Between a reel motor and a tape cartridge sits a coupling that turns the cartridge's reel at up to 2,600 rev/min with 50 N mm, and lifts the reel's lock as the cartridge comes down. Heights are from the end of the motor's 6 mm shaft, which has a flat 2.5 mm from its axis over the last 5.5 mm and an M3 thread in its end for a screw with a 7 mm washer; the reel offers 30 V-shaped notches between radii 18 and 21.5 mm, from 6 to 7.5 mm up, its lock must be pushed to 8 mm, and a ring magnet, 34 mm outside, 14 mm inside and 3 mm thick, must end at 5 mm to hold the reel down. The cartridge's opening is 47 mm wide, motor screw heads lie 5.6 mm below the shaft's end, and 20,000 couplings are needed a year.

Thirty small teeth, a flatted bore and a magnet seat in one piece call for a moulding. PBT-GF30 keeps its size and is stiff enough for the teeth.

The body is a shallow cup of 44 mm, which leaves 1.5 mm all round in the cartridge's opening. Its 2 mm floor carries the magnet at the right height, and its rim carries the teeth. They taper to a 0.6 mm tip, so they find the notches from almost any angle.

The flanks lean about 41°, so torque also pushes the reel off: 50 / 19.75 = 2.5 N at the teeth gives about 2.2 N upward, which the magnet must hold.

The central boss passes through the magnet and rises to 8 mm to lift the lock. It is hollow, so screw and washer sink inside it. Below the floor it reaches 5 mm down the shaft's flat, clear of the motor screws.

CAD program (FreeCAD, mm):

```python
"""Clutch. Its teeth drive the cartridge's reel, and its boss lifts the reel's lock. z = 0 lies 46 mm below the shaft's end."""

from math import radians, sqrt, tan
import FreeCAD as App
import Part
from FreeCAD import Vector

M3_CLEAR = 3.4
SEAT_Z = 50
SHAFT = 6
SHAFT_TOP = 46
DRAFT = tan(radians(1))
Z_AXIS = Vector(0, 0, 1)


def turned(*corners):
    points = [Vector(x, 0, z) for x, z in corners]
    return Part.Face(Part.makePolygon(points + points[:1])).revolve(Vector(), Z_AXIS, 360)


def flatted(z, d, flat):
    r = d / 2
    half = sqrt(r**2 - flat**2)
    start, end = Vector(flat, -half, z), Vector(flat, half, z)
    line = Part.LineSegment(start, end)
    arc = Part.Arc(end, Vector(-r, 0, z), start)
    return Part.Face(Part.Wire([line.toShape(), arc.toShape()]))


def reel_boss(top):
    """Sits on a reel motor's flatted shaft, under one screw and its washer."""
    bottom, seat = SHAFT_TOP - 5, SHAFT_TOP + 2
    boss = turned(
        (0, bottom),
        (11 / 2 - 5 * DRAFT, bottom),
        (11 / 2, SHAFT_TOP),
        (11 / 2 - (top - SHAFT_TOP) * DRAFT, top),
        (7.5 / 2, top),
        (7.5 / 2 - (top - seat) * DRAFT, seat),
        (M3_CLEAR / 2, seat),
        (M3_CLEAR / 2, SHAFT_TOP),
        (0, SHAFT_TOP),
    )
    shaft = flatted(bottom, SHAFT + 0.05, 2.53).extrude(Vector(0, 0, 5))
    return boss.cut(shaft)


rim = SEAT_Z + 2
profile = [(-1.7, rim - 0.1), (1.7, rim - 0.1), (0.3, rim + 1.5), (-0.3, rim + 1.5), (-1.7, rim - 0.1)]
tooth = Part.Face(Part.makePolygon([Vector(18, y, z) for y, z in profile])).extrude(Vector(3.5, 0, 0))
teeth = [tooth.rotated(Vector(), Z_AXIS, i * 360 / 30) for i in range(30)]

result = (
    turned((5, SHAFT_TOP), (22, SHAFT_TOP), (21.9, rim), (17.9, rim), (17.8, SHAFT_TOP + 2), (5, SHAFT_TOP + 2))
    .multiFuse(teeth + [reel_boss(SEAT_Z + 4)])
    .removeSplitter()
)
Part.show(result)
```
